- A leg brace reads its knee angle from a small magnet that turns with the knee pin under a sensor chip. This part carries the magnet in the pin.
- Pin: hardened magnetic steel, with a flat-bottomed pocket in its end, 7 mm across and 3.7 mm deep.
- Magnet: 4 mm across, 2.5 mm high, magnetised across its diameter. Its face must lie level with the pin's end and be centred on the pin.
- The field must reach the chip above, not close through the steel.
- Loads are negligible; it must not turn or work loose in -10 to 50 °C.
- 300 pieces a year.

Set straight into the steel pin, the magnet would send much of its field through the pin and little to the chip. So the holder has to be a non-magnetic spacer all round and underneath.

Aluminium does that and turns easily: a small cup from 6061 bar, parted off to length. Outside it is 6.92 mm, which leaves 0.08 mm in the pocket for glue. Its seat is 4.1 mm for the 4 mm magnet, again with room for glue. That leaves 1.4 mm of aluminium round the magnet.

The cup is 3.7 mm long, as deep as the pocket, and its seat is 2.5 mm deep. So cup, magnet and pin end level, and 1.2 mm of floor keeps the magnet off the steel below.

The model, in FreeCAD:

```python
"""Magnet holder."""

import FreeCAD as App
import Part
from FreeCAD import Vector

HOLDER_D = 7
HOLDER_L = 3.7
MAGNET_D = 4
MAGNET_T = 2.5

r, seat, floor = HOLDER_D / 2 - 0.04, MAGNET_D / 2 + 0.05, HOLDER_L - MAGNET_T  # it keeps the steel pin from shorting the magnet's field

holder = Part.makeCylinder(r, HOLDER_L)
pocket = Part.makeCylinder(seat, MAGNET_T + 1, Vector(0, 0, floor))

result = holder.cut(pocket)
Part.show(result)
```
